Please design the cover that keeps four finger roots in the knuckle bar of a prosthetic hand. The roots, 4 mm thick, lie in 4.1 mm pockets that are open to the back.

Measure x from the wrist face, minus toward the fingers, and y toward the thumb. Pivot screws come through at (-84.5, 23), (-82.5, 5.5), (-70, -10.5) and (-60, -24.5). Each has a 3.47 mm shoulder that ends flush with the bar, then M2.5 thread to 6.2 mm beyond it. A 3.5 mm high lock nut must fit on, with two turns (0.9 mm) showing. The bar has M3 threads at (-85, 15), (-78.5, -3.5) and (-67, -18).

The bar's face is bounded in front by (-90, 34), (-90, 7), (-58.5, -36), with a 15 mm radius at the middle one of these corners, and behind by (-78, 29), (-77.5, 8), (-74, -1), (-70.5, -1.5), (-47, -30). The cover may overhang the rear edge by up to 1 mm.

An overloaded index finger pushes its root outward with 290 N, 5 mm ahead of its pivot. Expect sweat. We need 20 a year.

The screw length settles the thickness: 6.2 − 3.5 − 0.9 leaves 1.8 mm, so I take 1.52 mm sheet. The worst push acts about 2.5 mm outside the nut's edge. Spread over roughly 10 mm of plate, that is 290 × 2.5 / 3.85 mm³ = 188 MPa. 7075-T6 carries this with a wide margin.

The part is flat, so it is laser-cut and tumbled; no tool is needed for 20 a year. That leaves the 7075 bare, and in sweat it would pit, worst under the stainless nuts and screws, so it is anodised and sealed after tumbling. The film is about 0.01 mm thick, and half of it grows outward on each face: the plate comes to 1.53 mm, still within the 1.8 mm. The outline follows the bar as a bent strip, about 0.5 mm behind its front edge, with 2 mm corners. Only the corner at the bend has a 15 mm radius, like the bar's: with 2 mm it would stand 0.2 mm out in front.

The four pivot holes are 2.7 mm. They pass the M2.5 thread but not the 3.47 mm shoulder, so the nut clamps the plate against the shoulder and the finger root stays free to turn. The three fixing holes are 3.2 mm, clear of M3.

CAD program (FreeCAD, mm):

```python
"""Knuckle plate. Closes the root pockets from the back of the hand.."""

import math
import FreeCAD as App
import Part
from FreeCAD import Vector

PIVOT_CLEAR = 2.7
PLATE_T, PLATE_HOLE, PLATE_SCREWS = 1.52, 3.2, [(-85, 15), (-78.5, -3.5), (-67, -18)]  # the sheet, before it is anodised
PLATE_OUTLINE = [(-89.5, 28, 2), (-89.5, 7, 15), (-61, -32, 2), (-53.5, -26, 2), (-76.5, 3, 2), (-79.5, 10, 2), (-79.5, 28, 2)]  # at the bend, the bar's own radius
FINGERS = {"index": (-84.5, 23),
           "middle": (-82.5, 5.5),
           "ring": (-70, -10.5),
           "little": (-60, -24.5)}


def rounded_polygon(corners):
    """An outline through (x, y, radius) corners."""
    points = [Vector(x, y, 0) for x, y, radius in corners]
    arcs = []
    for i, (x, y, radius) in enumerate(corners):
        corner = points[i]
        back = (points[i - 1] - corner).normalize()
        ahead = (points[(i + 1) % len(points)] - corner).normalize()
        half = back.getAngle(ahead) / 2
        setback = radius / math.tan(half)
        middle = (back + ahead).normalize() * (radius / math.sin(half) - radius)
        arcs.append((corner + back * setback, corner + middle, corner + ahead * setback))

    edges = []
    for i, (start, middle, end) in enumerate(arcs):
        edges.append(Part.LineSegment(arcs[i - 1][2], start).toShape())
        edges.append(Part.Arc(start, middle, end).toShape())
    return Part.Face(Part.Wire(edges))


plate = rounded_polygon(PLATE_OUTLINE).extrude(Vector(0, 0, PLATE_T))

holes = [Part.makeCylinder(PIVOT_CLEAR / 2, PLATE_T + 2, Vector(x, y, -1)) for x, y in FINGERS.values()]
holes += [Part.makeCylinder(PLATE_HOLE / 2, PLATE_T + 2, Vector(x, y, -1)) for x, y in PLATE_SCREWS]

result = plate.cut(holes)
Part.show(result)
```
